Inside a car charger, every mains core ends in a crimped ring lug. This part connects one lug to the power board and carries 32 A for hours.

- Yearly need: 120,000, six to a charger.
- The board is 1.6 mm thick with copper on both faces. It offers four plated holes of 2.7 mm at (±4.9, ±6.9) mm from the part's centre, and is wave soldered.
- The lug's ring is 8 mm across and 1 mm thick, with a 4.3 mm hole. It lies over the centre, its underside 8 mm above the board.
- An M4 × 8 screw with a 0.5 mm spring washer clamps the lug from above. Nothing can be held from below by then.
- The screwdriver's push must not rest on the solder.
- Line and neutral terminals stand 18 mm apart along x and need 5.5 mm of air between them.
- The cores may reach 87 °C.

At 120,000 a year this is a job for a progressive die: a bridge bent from one strip of 1.2 mm brass. C260 bends well and carries the current without a machined block. Tin plating helps it solder and protects the face under the lug.

The bridge is 12 mm wide, which leaves 18 − 12 = 6 mm of air between the line and neutral bridges. Its four legs are 2.2 mm wide and share the current: 32 A / (4 × 2.2 × 1.2 mm²) = 3 A/mm². They are 3.5 mm long, so 1.9 mm stands out below the board for the solder. Between the legs, and for 0.5 mm outside them, the side walls end in shoulders on the board. These set the height and take the screwdriver's push.

At the board the air is tighter. Plated holes at ±4.9 mm in x put those of line and neutral 18 − 2 × 4.9 − 2.7 = 5.5 mm apart, and copper lands 0.3 mm wide round them would leave only 4.9 mm. So the legs stand 0.5 mm in from the bridge's edges, at ±4.4 mm in x. The board's designer is asked to move the four holes 0.5 mm inward too, as the legs don't enter them at ±4.9 mm, and to keep the lands within 3.7 mm across. That leaves 18 − 8.8 − 3.7 = 5.5 mm.

A sheet of 1.2 mm would hold fewer than two M4 threads. So the roof has a 5.4 mm hole for a clinch nut, which also can't turn. The same hole locates the strip in the die. The screw's tip stops 1.5 mm above the board.

The bends have an inside radius of 1.2 mm, one thickness.

The model, in OpenSCAD:

```openscad
// Terminal.

$fn = 96;

TERMINAL_W = 12;
TERMINAL_L = 15;
TERMINAL_H = 8;
BRASS = 1.2;
CLINCH_D = 5.4;
LEG_W = 2.2;
LEG_INSET = 0.5;  // keeps the lands of line and neutral apart
LEG_L = 3.5;
eps = 0.01;

// Upright outline with its two top corners rounded.
module arch(width, bottom, top, radius) {
    hull() {
        translate([-width / 2, bottom])
            square([width, top - radius - bottom]);
        for (side = [-1, 1])
            translate([side * (width / 2 - radius), top - radius])
                circle(r = radius);
    }
}

// Sheet bent into a U, with an inside radius of one thickness.
module strip(thickness, width) {
    rotate([90, 0, 90])
        linear_extrude(height = width, center = true)
            difference() {
                arch(TERMINAL_L, -LEG_L, TERMINAL_H, 2 * thickness);
                arch(TERMINAL_L - 2 * thickness, -LEG_L - eps,
                     TERMINAL_H - thickness, thickness);
            }
}

module terminal() {
    difference() {
        strip(BRASS, TERMINAL_W);

        // Gap between the legs
        translate([-(TERMINAL_W - 2 * (LEG_W + LEG_INSET)) / 2, -TERMINAL_L / 2 - eps, -LEG_L - eps])
            cube([TERMINAL_W - 2 * (LEG_W + LEG_INSET), TERMINAL_L + 2 * eps, LEG_L + eps]);

        // Notches outside the legs
        for (side = [-1, 1])
            translate([side * TERMINAL_W / 2 - LEG_INSET, -TERMINAL_L / 2 - eps, -LEG_L - eps])
                cube([2 * LEG_INSET, TERMINAL_L + 2 * eps, LEG_L + eps]);

        // Clinch hole
        translate([0, 0, TERMINAL_H - BRASS - eps])
            cylinder(d = CLINCH_D, h = BRASS + 2 * eps);
    }
}

terminal();
```
